- One sheet of the wound core in an outer-rotor motor; the core is 21 mm long and stands still.
- Shaft: 26 mm, with a keyway 3 mm wide whose floor is 12.1 mm from the axis.
- Rotor: 20 magnets, inner faces on a 57 mm circle, running at up to 200 rpm. Summed run-out and tolerances take about 0.2 mm of the gap.
- Winding: 18 coils, each 59 turns of wire 0.47 mm over its enamel, laid in from outside by a flyer; 0.13 mm of insulation lines the slots.
- Torque: 2 N m on the whole core, passed to the shaft.
- The sheets are joined by laser seams in the bore, which may not stand proud.
- 1.26 million sheets a year.

At 200 rpm, ten pole pairs take the field through only 33 cycles a second. Ordinary 0.5 mm electrical steel is enough, and 42 sheets make the height. More than a million a year pays for a progressive die.

The outside is 56.2 mm, which leaves a 0.4 mm gap, twice the tolerances. The 18 teeth are parallel, 3.6 mm wide, so flux density stays even along them. Behind each slot 2 mm of yoke is left; it carries half a tooth's flux and needs 1.8. The slot's root is round. Its mouth is 2.4 mm, or 2.1 when coated, so the flyer's wire drops in easily.

A tongue 2.9 mm wide reaches in to radius 12.25 and keys the sheet: 2 N m there is 160 N, about 4 N a sheet. Three grooves of 1.2 mm in the bore hold the laser seams below the surface. Tongue and grooves lie under teeth, where the yoke is deepest.

The model, in CadQuery:

```python
"""Stator lamination. A tooth lies on the x axis, and under it the tongue that keys the sheet to the shaft."""

from math import cos, radians, sin
import cadquery as cq

KEYWAY_W, KEYWAY_FLOOR_R = 3, 12.1
TEETH, STATOR_D, STATOR_BORE, TOOTH_W = 18, 56.2, 26.1, 3.6
SLOT_ROOT_R, TOOTH_TIP_X, SLOT_NECK_R, SLOT_MOUTH = 16, 26.7, 27.4, 2.4
HALF_PITCH = 180 / TEETH
SLOT_ROUND = SLOT_ROOT_R * sin(radians(HALF_PITCH)) - TOOTH_W / 2
SHEET_T = 0.5
TONGUE_W, TONGUE_R, WELD_GROOVE_D, FIRST_WELD = KEYWAY_W - 0.1, KEYWAY_FLOOR_R + 0.15, 1.2, 60


def polar(r, degrees):
    return r * cos(radians(degrees)), r * sin(radians(degrees))


def slot_corners():
    """One side of the slot on the x axis, from its round root out through its mouth."""
    c, s = polar(1, HALF_PITCH)
    return [(SLOT_ROOT_R - SLOT_ROUND * s, SLOT_ROUND * c), (TOOTH_TIP_X * c + TOOTH_W / 2 * s, TOOTH_TIP_X * s - TOOTH_W / 2 * c),
            (SLOT_NECK_R, SLOT_MOUTH / 2), (STATOR_D / 2 + 0.4, SLOT_MOUTH / 2)]


side = slot_corners()
other = [(u, -v) for u, v in reversed(side)]
slot = (
    cq.Workplane("XY")
    .polyline(side + other)
    .threePointArc((SLOT_ROOT_R - SLOT_ROUND, 0), side[0])
    .close()
    .extrude(SHEET_T)
)
slots = cq.Workplane("XY").polarArray(0, HALF_PITCH, 360, TEETH).eachpoint(lambda loc: slot.val().moved(loc))

tongue = (
    cq.Workplane("XY")
    .box(2, TONGUE_W, SHEET_T, centered=(False, True, False))
    .edges("|Z")
    .fillet(0.25)
    .translate((TONGUE_R, 0, 0))
)
weld_grooves = (
    cq.Workplane("XY")
    .polarArray(STATOR_BORE / 2, FIRST_WELD, 360, 3)
    .circle(WELD_GROOVE_D / 2)
    .extrude(SHEET_T)
)

sheet = (
    cq.Workplane("XY")
    .circle(STATOR_D / 2)
    .circle(STATOR_BORE / 2)
    .extrude(SHEET_T)
    .union(tongue)
    .cut(slots)
    .cut(weld_grooves)
)

result = sheet
```
